Design the rod of a 40 mm air cylinder. Datum: the outer shoulder, where the customer's M12x1.25 thread starts and runs 24 mm outward. Going inward, the rod runs in a 16 H7 bronze bush and a polyurethane seal. When retracted, the wiper touches it 9.3 mm from the datum. A 13 mm spanner must hold it in front of that.

At 142.5 mm an aluminium sleeve with an 11 mm bore, chamfered 0.5 mm at its ends, bears on an inner shoulder. Sleeve, piston and second sleeve make a stack 80.5 mm long, clamped at 7.5 kN by an M10x1.25 nut 8.4 mm high. A wall lies 235 mm from the datum.

The load is 1,257 N pushing and 1,056 N pulling at 10 bar, and up to 3.6 kN as the piston lands. Expect dust, damp and unoiled air, and 20,000 a year.

Dust and a dry seal call for a hard, smooth, rustproof surface. The rod is turned from ground 420 stainless bar. Its running face is ground to 15.935 mm and gets 20 µm of hard chrome, which brings it to 16 f7. Threads and stub are masked.

Two 13 mm flats run 6 mm back from the shoulder and end in 30 degree ramps. These finish at 8.6 mm, clear of the wiper at 9.3, and let the seal's lips ride up unharmed when the cap is fitted.

The stub is 10.96 mm, a close fit that centres the stack. Its M10 thread is 10 mm long for the 8.4 mm nut, and ends 2 mm short of the wall. Both threads have reliefs with 1 mm corner radii. The inner one, 8.2 mm across, is the weakest section: 7.5 kN over 52.8 mm² is 142 MPa, or 210 with a whole 3.6 kN landing on top, against a yield of about 345 for annealed 420.

The model, in FreeCAD:

```python
"""Piston rod. The flats run out in ramps, over which the rod seal's lips ride when the front cap goes on."""

from math import radians, tan

import FreeCAD as App
import Part
from FreeCAD import Vector

STROKE = 100
TRAVEL = STROKE + 0.5  # the stroke may come out long, never short
LENGTH = 105 + STROKE  # between the mounting faces
ROD_SIZE, ROD_OUT = 16, 30
ROD_THREAD, ROD_PITCH, ROD_THREAD_L = 12, 1.25, 24
FLATS, FLATS_L = 13, 6
LEAD_ANGLE = 30
EDGE = 0.5
CAP_L = 27
SPIGOT_L = 8
SPIGOT_END = -CAP_L - SPIGOT_L
CUSHION_L = 26
BARREL_L = LENGTH - 2 * CAP_L
BUFFER_T = 3
PISTON_L = BARREL_L - 2 * (SPIGOT_L + BUFFER_T) - TRAVEL
PISTON_BORE = 11
CHROME, ROD_LEAD, THREAD_CHAMFER = 0.02, 1.4, 1.2
ROD_D = ROD_SIZE - 0.025 - 2 * CHROME  # 16 f7 once hard-chromed; threads and stub are masked
ROD_BODY = ROD_OUT + LENGTH + SPIGOT_END - BUFFER_T - PISTON_L - CUSHION_L
STUB_D, STUB_R, STUB_THREAD, STUB_THREAD_L = PISTON_BORE - 0.04, 0.4, 10, 10
UNDERCUT, UNDERCUT_W, UNDERCUT_R = 1.8, 2 * ROD_PITCH, 1  # thread reliefs
PISTON_NUT_Z = -ROD_BODY - 2 * CUSHION_L - PISTON_L
ROD_END = PISTON_NUT_Z - STUB_THREAD_L
ROD_NOSE = [(ROD_THREAD - 2 * THREAD_CHAMFER, ROD_THREAD_L), (ROD_THREAD, ROD_THREAD_L - THREAD_CHAMFER),
            (ROD_THREAD, 0), (ROD_D - 2 * EDGE, 0), (ROD_D, -ROD_LEAD)]
ROD_STUB = [(STUB_THREAD - 2 * THREAD_CHAMFER, ROD_END), (STUB_THREAD, ROD_END + THREAD_CHAMFER),
            (STUB_THREAD, PISTON_NUT_Z + UNDERCUT_W), (STUB_D, PISTON_NUT_Z + UNDERCUT_W + ROD_LEAD), (STUB_D, -ROD_BODY), (ROD_D, -ROD_BODY)]


def ring(section):
    """A closed section of (diameter, z), revolved."""
    points = [Vector(d / 2, 0, z) for d, z in section]
    face = Part.Face(Part.makePolygon(points + points[:1]))
    return face.revolve(Vector(0, 0, 0), Vector(0, 0, 1), 360)


def turned(contour):
    """All that lies between a contour and the axis."""
    return ring([(0, contour[0][1]), *contour, (0, contour[-1][1])])


def relief(thread, z):
    """The cutter for a thread relief, from z upwards, with a rounded floor."""
    floor = thread - UNDERCUT
    cutter = ring([(floor, z + UNDERCUT_W), (2 * ROD_SIZE, z + UNDERCUT_W), (2 * ROD_SIZE, z), (floor, z)])
    corners = [e for e in cutter.Edges
               if isinstance(e.Curve, Part.Circle) and abs(e.Curve.Radius - floor / 2) < 1e-4]
    return cutter.makeFillet(UNDERCUT_R, corners)


rod = turned(ROD_NOSE + ROD_STUB[::-1])
shoulder = [e for e in rod.Edges
            if isinstance(e.Curve, Part.Circle)
            and abs(e.Curve.Radius - STUB_D / 2) < 1e-4
            and abs(e.Curve.Center.z + ROD_BODY) < 1e-4]
rod = rod.makeFillet(STUB_R, shoulder)

rod = rod.cut(relief(ROD_THREAD, 0))
rod = rod.cut(relief(STUB_THREAD, PISTON_NUT_Z))

rise = (ROD_SIZE - FLATS) / 2
profile = [(FLATS / 2, 0), (FLATS / 2, -FLATS_L),
           (ROD_SIZE / 2, -FLATS_L - rise / tan(radians(LEAD_ANGLE))), (ROD_SIZE / 2, 0), (FLATS / 2, 0)]
flat = Part.Face(Part.makePolygon([Vector(-ROD_SIZE, y, z) for y, z in profile])).extrude(Vector(2 * ROD_SIZE, 0, 0))
rod = rod.cut(flat)
rod = rod.cut(flat.mirror(Vector(0, 0, 0), Vector(0, 1, 0)))

result = rod
Part.show(result)
```
